The power connector on a servo motor bolts to a machined aluminium pad and needs a seal against coolant and oil, good for IP55. Everything is centred on the connector's axis: its flange is 41.3 mm square with 4 mm corner radii and 3.1 mm holes for four M3 screws at 31.75 mm spacing, its rear shell is 31.8 mm in diameter, and the pad has a 36.5 mm opening and is flat out to 20.35 mm from the centre. The joint runs warm, the screws are short and thread into aluminium, and 6,000 seals a year are wanted.

Both faces are flat and stiff, so a plain sheet of NBR is enough, and it stands oil and coolant. I take 1 mm, squeezed to 0.8 mm. That 20% closes the joint without asking much of four M3 screws.

The outline and the screw holes copy the flange, so nothing sticks out and the screws keep the sheet in place. The bore is 32 mm, not the pad's 36.5 mm: with 0.1 mm of clearance it slips over the connector's shell and centres itself while the wires are being soldered and the connector is lowered in.

The narrowest sealing land is at the middle of each side, 20.35 - 18.25 = 2.1 mm between the pad's opening and the end of its flat face. A steel-rule die cuts the piece in one stroke.

CAD program (OpenSCAD, mm):

```openscad
// Power gasket.

$fn = 96;

// MS3102A22-22P, 1 3/8-18 UNEF
flange = 41.3;
holes = 31.75;
shell = 31.8;

RECEPTACLE_R = 4;
RECEPTACLE_HOLE_D = 3.1;
GASKET_T = 1;

module rounded_square(side, r) {
    offset(r = r)
        square(side - 2 * r, center = true);
}

module gasket() {
    linear_extrude(GASKET_T)
        difference() {
            rounded_square(flange, RECEPTACLE_R);
            circle(shell / 2 + 0.1);
            for (x = [-1, 1], y = [-1, 1])
                translate([x * holes / 2, y * holes / 2])
                    circle(d = RECEPTACLE_HOLE_D);
        }
}

gasket();
```
